Two gas vessels lie side by side above a hydraulic cylinder and are screwed into a block at one end only. This part carries their free ends, on a robot that starts and stops hard. Positions are across the cylinder, from its axis.

- Cylinder tube: 75 mm outside.
- Vessels: 130 mm in diameter, 8.5 kg each, centred 72 mm to each side and 138 mm up.
- Two 10 mm tie rods run along the cylinder at 32 mm to each side and 32 mm up. They may locate the part.
- A 14 mm oil pipe runs 80 mm up on the centre line and must not be touched.
- A clamp over both vessels is drawn down by one M8 screw on the centre line, from above.
- Outdoor storage, wet cleaning.
- 1,200 a year.

Everything this part touches runs in one direction, so a single flat plate across the cylinder can hold it all. It is laser-cut from 15 mm S235. The thickness lets an M8 thread go down into its top edge with 3.5 mm of metal on each side.

Its lower edge is a round saddle on the 75 mm tube, which takes the weight. Two 10.2 mm holes pass over the tie rods, so the plate can't tip or climb off the tube. Only 2.7 mm of metal is left between each hole and the saddle. The rods carry no weight, and they are too slender to hold the vessels when the robot jolts sideways. At 2 g, say, the vessels' 17 kg push with 330 N, 138 mm up. That is 46 N m round the tube, and left to the rods it would be about 510 N on each, 45 mm from the axis. It would press on the hole with only 3.4 MPa, and round the tube, not toward the thin wall. But it would bend the rods, which are free for 343 mm between the cylinder's heads, by about 1 mm. The vessels' M24 necks, screwed tight into the block, are far stiffer and take nearly all of the jolt. On each, 165 N about 190 mm out is 31 N m, which bends the neck with some 30 MPa.

Above, two arcs of 65 mm radius support the vessels from below and from the inside. Between them a neck rises to 116 mm. It is about 22 mm wide at its top, where the clamp's screw enters 13 mm of a thread 16 mm deep. The screw pulls both vessels into their arcs at once.

The oil pipe passes through an 18 mm hole with 2 mm of air round it. The plate narrows to 90 mm at the cylinder and widens to 210 mm under the vessels.

Bare S235 would rust outdoors and under wet cleaning, so the plate is painted black, once the laser's oxide is off its edges. The thread is kept free of paint.

The part in build123d (millimetres):

```python
"""Vessel cradle."""

import math
from typing import NamedTuple
from build123d import *

class Holes(NamedTuple):
    """Equal holes that open toward `way`. kind: drill or thread (through); blind, tap or ream (blind); spot (flat floor); seat (a fit) or face (milled)."""
    kind: str
    way: tuple
    at: list
    d: float
    depth: float
    above: float = 0  # metal that stands over the mouth before it is cut
    cored: float = 0  # the opening that is there already
    pitch: float = 0  # of a fine thread
    lead: float = 0  # length of a 30 degree lead-in for an O-ring


class Turned(NamedTuple):
    """A round piece along z: (diameter, z where it ends) for each step outside and inside."""
    start: float
    outside: list
    inside: list = ()
    keys: list = ()  # (z of the middle, key)
    teeth: tuple = ()  # module, from, to
    edge: float = 0.5
    spline: tuple = ()  # teeth, from, to: in the bore at its start, or outside at its end


UP = (0, 1, 0)
NEAR = (0, 0, 1)


def on(plane, *points):
    return [tuple(plane.from_local_coords(p)) for p in points]


SEAT_CHAMFER = 0.5
SLIP = 0.04
PITCH = {3: 0.5, 4: 0.7, 5: 0.8, 6: 1, 8: 1.25, 10: 1.5, 12: 1.75, 16: 2, 20: 2.5, 24: 3}
BORE = 60
TUBE_D = 72
HEAD_HALF = 45
TIE_AT = 32
PIPE_Y = 80
REAR_HEAD, FRONT_HEAD, TUBE_SEAT = (-52, 130), (-460, -395), 12
VESSEL_Y = 138
VESSEL_Z = 72
VESSEL_D = 130
CRADLE_T = 15
CRADLE_HALF = 105
CRADLE_TOP = 116
CRADLE = [(HEAD_HALF, 12), (HEAD_HALF, 42), (CRADLE_HALF, 68), (CRADLE_HALF, CRADLE_TOP)]
CRADLE_HOLES = [Holes("drill", NEAR, [(x, TIE_AT, CRADLE_T) for x in (-TIE_AT, TIE_AT)], 10.2, CRADLE_T + 4), Holes("tap", UP, [(0, CRADLE_TOP, CRADLE_T / 2)], 8, 16)]
TUBE_ENDS = FRONT_HEAD[1] - TUBE_SEAT, REAR_HEAD[0] + TUBE_SEAT
CYLINDER_TUBE = Turned(TUBE_ENDS[0], [(TUBE_D - SLIP, TUBE_ENDS[0] + 3), (TUBE_D - 4.8, TUBE_ENDS[0] + 6.5), (TUBE_D - SLIP, FRONT_HEAD[1] + 2), (75, REAR_HEAD[0] - 2), (TUBE_D - SLIP, TUBE_ENDS[1])], [(BORE, TUBE_ENDS[1])])


def half_section(points, plane=Plane.XY):
    """A profile of (radius, height) points beside a plane's z axis."""
    return Face(Wire.make_polygon(on(plane, *[(r, 0, z) for r, z in points])))


def tap_drill(holes):
    return round(holes.d - (holes.pitch or PITCH[holes.d]), 1)


def drilled_depth(holes):
    """How far the drill's full diameter goes in a blind hole."""
    return holes.depth + {"tap": 2.5 * (holes.pitch or PITCH.get(holes.d, 0)), "ream": 1.5}.get(holes.kind, 0)


def hole_profile(holes):
    r, top = holes.d / 2, holes.above
    if holes.kind in ("tap", "ream", "blind"):
        core = {"tap": lambda: tap_drill(holes) / 2, "ream": lambda: r - 0.1, "blind": lambda: r}[holes.kind]()
        end = drilled_depth(holes)
        return list(dict.fromkeys([(0, top), (r, top), (r, -holes.depth), (core, -holes.depth), (core, -end), (0, -end - core * math.tan(math.radians(20)))]))
    island = max(-holes.cored / 2, 0)
    flare, lead = (holes.lead * math.tan(math.radians(30)), holes.lead) if holes.lead else (SEAT_CHAMFER, SEAT_CHAMFER)
    mouth = [(r + flare, top), (r, top - lead)] if holes.kind == "seat" and not island else [(r, top)]
    return [(island, top), *mouth, (r, -holes.depth), (island, -holes.depth)]


def machine(*cuts):
    for holes in cuts:
        tool = Solid.revolve(half_section(hole_profile(holes)), 360, Axis.Z)
        add([Plane(at, z_dir=holes.way) * tool for at in holes.at], mode=Mode.SUBTRACT)


def cradle_outline():
    """It sits on the cylinder's tube, and the upper tie rods pass through it."""
    with BuildSketch() as outline:
        Polygon(*CRADLE, *[(-x, y) for x, y in CRADLE[::-1]], align=None)
        Circle(CYLINDER_TUBE.outside[3][0] / 2, mode=Mode.SUBTRACT)
        with Locations((-VESSEL_Z, VESSEL_Y), (VESSEL_Z, VESSEL_Y)):
            Circle(VESSEL_D / 2, mode=Mode.SUBTRACT)
        with Locations((0, PIPE_Y)):
            Circle(9, mode=Mode.SUBTRACT)
    return outline.sketch.face()


with BuildPart() as cradle:
    extrude(cradle_outline(), CRADLE_T)
    machine(*CRADLE_HOLES)

result = cradle.part
```
